The forearm joins a robot's roll joint to its wrist. Origin: the wrist's centre, with x forward and the bend axis along y.

- Root, x −735: a flange with a 130 mm bore, twelve M8 threads on a 156 mm circle and a 6 mm pin at z 78.
- Right: bend reducer, face y −46, spigot 90 mm, twelve M6 screws on 128 mm.
- Left: trunnion, face y 40, spigot 42 mm, four M4 screws on 56 mm.
- Inside: a 32 mm tube turning on x, in a 30 x 55 x 13 bearing from x −63 to −50 that goes in from the front. Mitre gears at the centre need 36 mm of radius, in grease.

A housing swings ±125° round the head, between cheeks at y −56 and 46. It comes within 79 mm of the bend axis, and from y −4 leftward within 63 mm. The load is 490 N, 540 mm ahead of the centre, three times that in hard braking. 500 a year.

Every kilogram here loads the joints behind, so I choose aluminium A356, sand-cast round one core and heat-treated to T6. The tube's space makes the link hollow anyway. Walls are 8 mm, and the outside tapers from 130 mm near the root to 86 mm at the wrist. The taper follows the load: in hard braking the stress stays near 30 MPa from x −465 to −130. Four low ribs stiffen the wide end of the taper. They stop 14 mm short of the 176 mm root, whose rear face is milled for the screws' heads; the step there sees only about 13 MPa.

The root's screws pass through 70 mm of metal; such long screws keep their tension as the aluminium settles. A 4 mm high spigot centres the joint and the pin sets its angle.

The head is a drum with milled seats left and right. It stays within 73 mm of the bend axis on the right, and within 59 mm from y −4 leftward, where it clears the housing by 4 mm. A 56 mm bore from the front lets the 55 mm bearing pass to its seat, where a groove takes a circlip. Two taper ports serve for filling and venting the grease. On the left, the drills of the two rear M4 holes break over 1 mm into the grease chamber, and grease would creep out along dry threads. Drills that stopped 2 mm short of the chamber would leave only 4.5 mm of thread, so I keep the depth and have these two screws set in thread sealant, fresh each time the trunnion comes off.

The model, in build123d:

```python
"""Forearm."""

from functools import cache
from math import acos, atan2, cos, degrees, hypot, pi, radians, sin, tan
from typing import NamedTuple
from build123d import *

FOREARM_L = 1025
DRAFT = 1
STOCK = 3  # on the machined faces of castings
BLEND = 3  # radius at the root of a cast feature
WIDE_PILOT_PLAY = 0.12  # off the diameter of a large spigot, where it or its seat is milled
PRESS = 0.02
LEAD_IN = 0.5
BACKLASH = 0.03  # off the thickness of each tooth, whose flanks are ground to ISO 1328 grade 5 after hardening
SHIM = 0.5  # as drawn; each shim is chosen at assembly, from 0.1 to 0.9 in steps of 0.05
R_1_8, R_1_4, R_3_8 = 9.728, 13.157, 16.662  # ISO 7 taper pipe threads; ISO 228 has the same sizes
PITCH = {3: 0.5, 4: 0.7, 5: 0.8, 6: 1, 8: 1.25, 10: 1.5, 12: 1.75, 20: 2.5, R_1_8: 0.907, R_1_4: 1.337, R_3_8: 1.337}
TAP_DRILL = {3: 2.5, 4: 3.3, 5: 4.2, 6: 5, 8: 6.8, 10: 8.5, 12: 10.2, 20: 17.5, R_1_8: 8.8, R_1_4: 11.8, R_3_8: 15.25}
CLEARANCE = {3: 3.4, 4: 4.5, 5: 5.5, 6: 6.6, 8: 9, 10: 11, 12: 13.5, 20: 22}
COUNTERBORE = {4: 8, 5: 10, 6: 11, 8: 14.5, 10: 17.5, 12: 20, 20: 40}
BORE_CLIP = (58, 2, 5, 6.8)  # DIN 472 for a 55 bore: groove, thickness, width at the back, height of the lugs
BEARING = {"6001": (12, 28, 8, 21), "6003": (17, 35, 10, 39), "6006": (30, 55, 13, 116), "6310": (50, 110, 27, 1070),
           "6702": (15, 21, 4, 3.4), "6817": (85, 110, 13, 270), "6901": (12, 24, 6, 10), "6909": (45, 68, 12, 130)}  # bore, outside, width, grams
CUT = Mode.SUBTRACT


def point(side, level, at=(0, 0)):
    a, b = at
    return Vector(*{"X": (level, a, b), "Y": (a, level, b), "Z": (a, b, level)}[side[-1]])


def sense(side):
    return -1 if side[0] == "-" else 1


def on(side, level=0, at=(0, 0), turn=0):
    """A place on that side, with its z pointing out."""
    return Plane(point(side, level, at), point(side, 0, (1, 0)), point(side, sense(side))).location * Rot(0, 0, turn)


def polar(radius, angle, at=(0, 0)):
    return at[0] + radius * cos(radians(angle)), at[1] + radius * sin(radians(angle))


def bolt_circle(pcd, count, first=0, at=(0, 0)):
    return [polar(pcd / 2, first + 360 * k / count, at) for k in range(count)]


def rect(a0, a1, b0, b1, r=0):
    return [(a0 + r, b0 + r, r), (a1 - r, b0 + r, r), (a1 - r, b1 - r, r), (a0 + r, b1 - r, r)]


def disc(d, at=(0, 0)):
    return [(*at, d / 2)]


def rounded(corners):
    """The outline through corners (a, b, radius of the rounding)."""
    arcs = []
    for before, (a, b, r), after in zip(corners[-1:] + corners, corners, corners[1:] + corners[:1]):
        into, out = atan2(b - before[1], a - before[0]), atan2(after[1] - b, after[0] - a)
        bend = (out - into + pi) % (2 * pi) - pi
        r = r if bend > 0 else -r
        arcs.append((*polar(r / cos(bend / 2), degrees(into + bend / 2) + 90, (a, b)), r))
    return arcs


def corners_of(outline, inset=0):
    """For each arc: start, middle, end, centre and radius."""
    arcs = [(a, b, r - inset) for a, b, r in outline]
    normals = [degrees(atan2(q[1] - p[1], q[0] - p[0]) - acos((p[2] - q[2]) / hypot(q[0] - p[0], q[1] - p[1]))) for p, q in zip(arcs, arcs[1:] + arcs[:1])]
    out = []
    for (a, b, r), into, away in zip(arcs, normals[-1:] + normals, normals):
        sweep = (away - into) % 360 if r > 0 else -((into - away) % 360)
        out.append((*(polar(r, into + sweep * f, (a, b)) for f in (0, 0.5, 1)), (a, b), r))
    return out


def wire(side, level, outline, inset=0):
    if len(outline) == 1:
        return Wire.make_circle(outline[0][2] - inset, Plane(on(side, level, outline[0][:2])))
    arcs, edges = corners_of(outline, inset), []
    for (start, middle, end, _, r), following in zip(arcs, arcs[1:] + arcs[:1]):
        if r:
            edges.append(Edge.make_three_point_arc(*(point(side, level, p) for p in (start, middle, end))))
        edges.append(Edge.make_line(point(side, level, end), point(side, level, following[0])))
    return Wire(edges)


def prism(side, outline, start, end):
    return Solid.extrude(Face(wire(side, start, outline)), point(side, end - start))


def drafted(side, outline, start, end, parting, edge=0, draft=DRAFT):
    """A cast block, widest at the parting, its far edges rounded."""
    widest = min(max(parting, start), end)
    block = Solid.make_loft([wire(side, v, outline, abs(v - widest) * tan(radians(draft))) for v in sorted({start, widest, end})], ruled=True)
    far = [v for v in (start, end) if v != widest]
    rims = [e for e in block.edges() if any(all(abs(p.dot(point(side, 1)) - v) < 1e-4 for p in (e @ 0, e @ 1)) for v in far)]
    return block.fillet(edge, rims) if edge else block


def revolved(side, profile, at=(0, 0)):
    """profile: corners (radius, level) or (radius, level, rounding) about the axis through at."""
    corners = [(*p, 0)[:3] for p in profile]
    area = sum(p[0] * q[1] - q[0] * p[1] for p, q in zip(corners, corners[1:] + corners[:1]))
    section = Face(wire("Y", 0, rounded(corners if area > 0 else corners[::-1])))
    return Solid.revolve(section, 360, Axis.Z).moved(on(side[-1], 0, at))


def pad(side, outline, start, end, edge=0, mode=Mode.ADD):
    """Extrudes an outline from start to end; edge rounds the rim at the end."""
    block = prism(side, outline, start, end)
    if edge:
        block = block.fillet(edge, [e for e in block.edges() if all(abs(p.dot(point(side, 1)) - end) < 1e-4 for p in (e @ 0, e @ 1))])
    add(block, mode=mode)


def boss(side, d, start, end, at=(0, 0), edge=0, mode=Mode.ADD):
    pad(side, disc(d, at), start, end, edge, mode)


def blend(casting):
    """Rounds the root of the feature that was added last."""
    fillet(casting.edges(Select.NEW), BLEND)


class Holes(NamedTuple):
    """Drilled holes from the face at level. kind: through, blind, reamed, tapped (blind) or threaded (through)."""
    side: str
    level: float
    points: list
    d: float
    depth: float
    kind: str = "through"
    head: tuple = ()  # counterbore: diameter, depth
    above: float = 0  # metal that stands above the face
    sink: float = 0  # diameter of a 90 degree countersink
    tip: float = 140  # angle of the drill's point
    beyond: float = 1  # how much deeper than the reamer the drill goes

    @property
    def drill(self):
        return TAP_DRILL[self.d] if self.kind in ("tapped", "threaded") else self.d - 0.2 if self.kind == "reamed" else self.d

    @property
    def drilled(self):
        return self.depth + (3 * PITCH[self.d] if self.kind == "tapped" else self.beyond if self.kind == "reamed" else 0)

    def solids(self):
        r, top = self.d / 2, self.above + 0.5
        mouth = [(r, top)]
        if self.head:
            mouth = [(self.head[0] / 2, top), (self.head[0] / 2, -self.head[1]), (r, -self.head[1])]
        elif self.sink:
            mouth = [(self.sink / 2 + top, top), (r, r - self.sink / 2)]
        floor = [(r, -self.depth), (0, -self.depth)]
        if self.kind in ("blind", "tapped", "reamed"):
            step = [(self.drill / 2, -self.depth), (self.drill / 2, -self.drilled)] if self.drilled > self.depth else []
            floor = [(r, -self.depth), *step, (0, -self.drilled - self.drill / 2 / tan(radians(self.tip / 2)))]
        hole = revolved("Z", [(0, top), *mouth, *floor])
        return [hole.moved(on(self.side, self.level, p)) for p in self.points]

    def seats(self, lift=0):
        """Where the heads of the screws bear."""
        return [on(self.side, self.level, p) * Pos(0, 0, lift - (self.head[1] if self.head else 0)) for p in self.points]

    def threads(self):
        ends = (self.level, self.level - sense(self.side) * self.depth)
        return [{"male": False, "d": self.d, "pitch": PITCH[self.d], "from": tuple(point(self.side, ends[0], p)), "to": tuple(point(self.side, ends[1], p))} for p in self.points]


def clearance(side, level, points, screw, depth, sunk=0, above=0):
    return Holes(side, level, points, CLEARANCE[screw], depth, "through", (COUNTERBORE[screw], sunk) if sunk else (), above)


def tapped(side, level, points, screw, depth):
    return Holes(side, level, points, screw, depth, "tapped")


def threaded(side, level, points, screw, depth):
    return Holes(side, level, points, screw, depth, "threaded")


class Round(NamedTuple):
    """A round cut from top down to floor. kind: face, pocket, seat (a fit), spot (spot face), groove or back (the rear of a flange)."""
    side: str
    floor: float
    top: float
    d: float
    at: tuple = (0, 0)
    kind: str = "pocket"
    cored: float = 0  # the hole that is there before
    island: float = 0  # a spigot that stays
    lead: float = 0

    def solids(self):
        r, depth, inner = self.d / 2, abs(self.top - self.floor), self.island / 2
        mouth = [(r, depth - self.lead), (r + self.lead, depth)] if self.lead else [(r, depth)]
        return [revolved("Z", [(inner, 0), (r, 0), *mouth, (inner, depth)]).moved(on(self.side, self.floor, self.at))]


def facing(side, level, d, at=(0, 0), cored=0, stock=STOCK + 2):
    return Round(side, level, level + sense(side) * stock, d, at, "face", cored)


def seat(side, floor, top, d, at=(0, 0), cored=0, lead=0):
    return Round(side, floor, top, d, at, "seat", cored, lead=lead)


def machine(*cuts):
    """Takes the cuts off the piece that is being built."""
    for cut in cuts:
        add(cut.solids(), mode=CUT)


class Teeth(NamedTuple):
    module: float
    count: int
    start: float = 0
    end: float = 0
    thinned: float = BACKLASH

    @property
    def tip(self):
        return self.module * (self.count + 2)


class Reducer(NamedTuple):
    """A cycloidal reducer with its main bearing. The case's mounting face is z = 0 and the output points to +z."""
    case: list  # outside of the case (radius, z)
    race: list  # where case and output meet (radius, z)
    output: list  # the rest of the output's section
    case_holes: Holes
    output_holes: Holes
    ratio: int  # turns of the input or the cranks for one of the output
    spur: Teeth = None
    pinion: int = 0  # teeth of the gear that drives the cranks
    posts: float = 0  # direction of the first post of the carrier
    crank_d: float = 0
    dowel: Holes = None  # in the output's face
    drain: Holes = None  # in the case's skirt

    @property
    def face(self):
        return max(z for _, z in self.output)

    def cranks(self):
        return bolt_circle(self.spur.module * (self.spur.count + self.pinion), 3, self.posts + 60)


B_REDUCER = Reducer([(23, 5), (23, -5), (44.98, -5), (44.98, 0), (72.5, 0), (72.5, 30)],
                    [(54.98, 30), (54.98, 22), (51, 22), (51, 14), (54.98, 14), (54.98, 5)],
                    [(12.05, 5), (12.05, 14), (17, 14), (17, 28), (12.05, 28), (12.05, 37), (0, 37), (0, 46), (54.98, 46)],
                    clearance("+Z", 30, bolt_circle(128, 12, 15), 6, 31), tapped("+Z", 46, bolt_circle(84, 12), 6, 13), 89)
ROOT_X, ROOT_L, ROOT_D = 290, 70, 176
ROOT = ROOT_X - FOREARM_L
FOREARM_ROWS = [(ROOT + ROOT_L + 14, 68), (-620, 65), (-555, 56), (-465, 52), (-325, 47), (-130, 43)]  # x, radius
FOREARM_WALL = 8
ROOT_BOLTS = bolt_circle(156, 12, 15)
ROOT_DOWEL = [(0, 78)]
B_CASE_Y, HEAD_LEFT, HEAD_FRONT, HEAD_BEARING_X = -46, 40, 47, -63
SLEEVE_SCREWS = bolt_circle(56, 4, 45)  # the holes of the rear two open into the grease chamber, so these screws are set in sealant
FOREARM_PAD = (-465, -355)
B_PORTS = [threaded(side, sense(side) * 52, [(0, 4)], R_1_8, 18) for side in ("+Z", "-Z")]  # grease inlet and exhaust
B_HOME = [(-84, 0)]  # at home a 6 mm pin passes side flange and bend housing into the forearm
OVER_TUBE = [p for p in B_REDUCER.case_holes.points if p[0] < -55]  # the two screws of the B reducer whose holes are blind
ROOT_BACK = Round("-X", ROOT + ROOT_L + 12, ROOT + ROOT_L, 190, kind="back", island=140)
NOSE_BORE = seat("+X", HEAD_BEARING_X + 21, HEAD_FRONT, 56)  # the tube's bearing passes freely; an end cap closes it
HEAD_SEAT = seat("+X", HEAD_BEARING_X, NOSE_BORE.floor, 55 - PRESS, cored=48, lead=LEAD_IN)
HEAD_CLIP_X = HEAD_BEARING_X + BEARING["6006"][2] + SHIM
HEAD_GROOVE = Round("+X", HEAD_CLIP_X - 0.15, HEAD_CLIP_X + BORE_CLIP[1], BORE_CLIP[0], kind="groove")
FOREARM_CUTS = [
    facing("-X", ROOT - 4, 186, cored=100), Round("-X", ROOT, ROOT - 4, 200, kind="seat", island=130 - WIDE_PILOT_PLAY),
    ROOT_BACK, clearance("-X", ROOT, ROOT_BOLTS, 8, ROOT_L + 1), Holes("-X", ROOT, ROOT_DOWEL, 6, 9, "reamed"),
    Round("+X", HEAD_FRONT, HEAD_FRONT + 10, 58, cored=48), NOSE_BORE, HEAD_SEAT, HEAD_GROOVE,
    facing("-Y", B_CASE_Y, 152, cored=70), seat("-Y", B_CASE_Y + 7, B_CASE_Y, 90, cored=80, lead=LEAD_IN),
    tapped("-Y", B_CASE_Y, OVER_TUBE, 6, 17), threaded("-Y", B_CASE_Y, [p for p in B_REDUCER.case_holes.points if p not in OVER_TUBE], 6, 18),
    Holes("-Y", -43, B_HOME, 6, 5, "reamed", above=1),
    facing("+Y", HEAD_LEFT, 108), seat("+Y", 18, HEAD_LEFT, 42, cored=34, lead=LEAD_IN), tapped("+Y", HEAD_LEFT, SLEEVE_SCREWS, 4, 8.5)]


@cache
def forearm_body():
    with BuildPart() as forearm:
        shoulder = ROOT + ROOT_L + STOCK
        add(revolved("X", [(0, ROOT - 4 - STOCK), (ROOT_D / 2, ROOT - 4 - STOCK), (ROOT_D / 2, shoulder - 1), (69, shoulder + 2, 3), *((r, x, 60) for x, r in FOREARM_ROWS), (43, -20), (0, -20)]))
        add(revolved("Y", [(0, -35), (52, -35), (52, HEAD_LEFT + STOCK - 1, 8), (0, HEAD_LEFT + STOCK + 1)]))
        blend(forearm)
        add(revolved("Y", [(0, B_CASE_Y - STOCK), (73, B_CASE_Y - STOCK), (73, -29.6, 4), (0, -28)]))
        blend(forearm)
        boss("X", 66, 0, HEAD_FRONT + 2)
        rib = drafted("Z", rounded([(ROOT + ROOT_L + 14, -7, 2), (-440, -4, 2), (-440, 4, 2), (ROOT + ROOT_L + 14, 7, 2)]), 40, 72, 0, draft=0.8) \
            & prism("Y", [(-660, 30, 0), (-430, 30, 0), (-430, 49, 0), (-625, 71, 0), (-660, 71, 0)], -20, 20)
        add([rib.moved(Rot(90 * k, 0, 0)) for k in range(4)])
        add(drafted("Z", rect(*FOREARM_PAD, -20, 20, 12), 30, 62, 0, edge=4, draft=4))
    return forearm.part


@cache
def forearm_room():
    with BuildPart() as room:
        bore = [(r - FOREARM_WALL, x, 40) for x, r in FOREARM_ROWS[1:]]
        add(revolved("X", [(0, ROOT - 8), (58, ROOT - 8), *bore, (35, -90, 8), (24, -74), (24, -42), (36, -40.5), (36, 16, 4), (24, 22), (24, HEAD_FRONT + STOCK + 1), (0, HEAD_FRONT + STOCK + 1)]))
        add(revolved("Y", [(0, B_CASE_Y - STOCK - 1), (40, B_CASE_Y - STOCK - 1), (40, -34), (39, -10), (30, 4), (17, 22), (17, HEAD_LEFT + STOCK + 2), (0, HEAD_LEFT + STOCK + 2)]))
    return room.part


with BuildPart() as forearm:
    add(forearm_body())
    add(forearm_room(), mode=CUT)
    machine(*FOREARM_CUTS, *B_PORTS)

result = forearm.part
```
